- Carries and turns a cooking pot that the cook takes off for washing, and refits without seeing the seat.
- Datum: front face of the front bearing; forward is toward the pot.
- Bearings: two 25 × 52 × 15, front faces at 0 and -45 mm, with a loose sleeve between; a circlip holds them from behind.
- Shaft seal for 30 mm, from 1.5 to 8.5 mm.
- Gear motor: hollow shaft, 14 mm bore, key 5 × 5 × 32, from -67 to -123 mm.
- Pot hub: 52 mm across, from 11.5 to 47 mm; its inside is cut to suit this part. A cap on its front face is pulled back by one M8 screw that reaches to 34 mm.
- Load: 97 N, 182 mm ahead; torque 18 N·m at its peak.
- Steam, food acids, washing-up water.
- Quantity: 600 a year.

The pot must centre itself yet come off by hand, so its seat is a cone, 15° a side, steep enough not to lock. It starts at 30 mm diameter and ends 2 mm short of the hub's face, so the cap pulls on the hub and not on the spindle.

Torque doesn't rely on the cone. A 6 mm pin, pressed across the spindle 20 mm ahead of the datum, drives the hub: 18 N·m at a 20 mm radius is 450 N on each end.

Behind the cone, the 30 mm seal seat ends in a shoulder for the front bearing. The seat behind it is 25 mm, k6, with a circlip groove at its rear. Bending there is about 18 N·m, or 12 MPa. The keyed 14 mm tail is the weakest place: an 11 mm core sees about 70 MPa at peak torque.

Stainless 304 carries that and stands washing water. It is turned from bar; keyway and pin hole follow.

CAD program (CadQuery, mm):

```python
"""Spindle. z runs forward along its axis; the brief's datum, the front face of the front bearing, is at z = 43."""

import math
import cadquery as cq

SLIP = 0.03  # off a shaft that slides into its hub
SHAFT_GRIP = 0.01
LEAD_IN = 0.5
PITCH = {3: 0.5, 4: 0.7, 5: 0.8, 6: 1, 8: 1.25}
CONE_Z = 68
CONE_ANGLE = 15
DRIVE_PIN_Z = 63
DRIVE_PIN_HOLE = 5.98
SPIN_BEARING, SPIN_SEAL = (25, 52, 15), (30, 47, 7)
FRONT_BEARING_Z = 28
BEARING_SPAN = 45
REAR_BEARING_Z = FRONT_BEARING_Z - BEARING_SPAN
COLLAR_Z = FRONT_BEARING_Z + SPIN_BEARING[2]
SPINDLE_STEP, SPINDLE_TAIL, SPINDLE_TIP, SPINDLE_TAP = -21, -78, 88, 14.5
SPIN_HOUSING_ZS = (-24, 52)
MOTOR_KEY = (5, 5, 32, 3, 2.3)
SHAFT_CLIPS = {14: (13.4, 1, 1.1, 3.5), 25: (23.9, 1.2, 1.3, 4.4), 40: (37.5, 1.75, 1.85, 6)}
BOX_T = 56
BOX_BORE = 14


def cone_r(z):
    """The radius of the pot's seat, at a place along the spindle."""
    return SPIN_SEAL[0] / 2 - (z - CONE_Z) * math.tan(math.radians(CONE_ANGLE))


def stepped(steps, end, inside=False, edge=LEAD_IN, toothed=None):
    """The (r, z) line of a shaft or bore from (diameter, where it starts); corners that stand out are chamfered, but for those of the toothed step."""
    way, line = -1 if inside else 1, []
    for k, (d, start) in enumerate(steps):
        stop = steps[k + 1][1] if k + 1 < len(steps) else end
        first = k != toothed and (k == 0 or way * (d - steps[k - 1][0]) > 0)
        last = k != toothed and (k + 1 == len(steps) or way * (d - steps[k + 1][0]) > 0)
        line += [(d / 2 - way * edge, start), (d / 2, start + edge)] if first else [(d / 2, start)]
        line += [(d / 2, stop - edge), (d / 2 - way * edge, stop)] if last else [(d / 2, stop)]
    return line


def half_section(outside):
    return cq.Workplane("XZ").polyline([*outside, (0, outside[-1][1]), (0, outside[0][1])]).close()


def tapped(d, depth):
    """A blind tapped hole that goes down from z = 0, with its drilled run-out."""
    core, drilled = (d - PITCH[d]) / 2, depth + 3 * PITCH[d]
    return half_section(
        [(0.01, -drilled - core * math.tan(math.radians(20))), (core, -drilled), (core, -depth), (d / 2, -depth), (d / 2, 0)]
    ).revolve(360, (0, 0, 0), (0, 1, 0))


def key_seat(key, d, z):
    """The plane of a keyway's floor, on the +x side of a shaft."""
    return cq.Plane(origin=(d / 2 - key[3], 0, z), xDir=(0, 0, 1), normal=(1, 0, 0))


def groove(d, clip, z):
    """The section of a circlip's groove in a shaft or bore of diameter d, from z upward."""
    return cq.Workplane("XZ").moveTo((d + clip[0]) / 4, z + clip[2] / 2).rect(abs(d - clip[0]) / 2, clip[2])


SPINDLE_SEAT = SPIN_BEARING[0] + SHAFT_GRIP
SPINDLE_OUTSIDE = [*stepped([(BOX_BORE - SLIP, SPINDLE_TAIL), (SPINDLE_SEAT, SPINDLE_STEP), (SPIN_SEAL[0], COLLAR_Z)], CONE_Z)[:-2],
                   (cone_r(CONE_Z), CONE_Z), (cone_r(SPINDLE_TIP - 1), SPINDLE_TIP - 1), (cone_r(SPINDLE_TIP - 1) - 1, SPINDLE_TIP)]
SPIN_KEY_Z = SPIN_HOUSING_ZS[0] - BOX_T / 2

d = SPIN_BEARING[0]
clip_groove = groove(SPINDLE_SEAT, SHAFT_CLIPS[d], REAR_BEARING_Z - SHAFT_CLIPS[d][2]).revolve(360, (0, 0, 0), (0, 1, 0))
keyway = cq.Workplane(key_seat(MOTOR_KEY, BOX_BORE, SPIN_KEY_Z)).slot2D(MOTOR_KEY[2], MOTOR_KEY[0]).extrude(MOTOR_KEY[1])
drive_pin_hole = cq.Workplane("YZ", origin=(0, 0, DRIVE_PIN_Z)).circle(DRIVE_PIN_HOLE / 2).extrude(SPIN_SEAL[0], both=True)

spindle = (
    half_section(SPINDLE_OUTSIDE)
    .revolve(360, (0, 0, 0), (0, 1, 0))
    .cut(clip_groove)
    .cut(keyway)
    .cut(drive_pin_hole)
    .cut(tapped(8, SPINDLE_TAP).translate((0, 0, SPINDLE_TIP)))
)

result = spindle
```
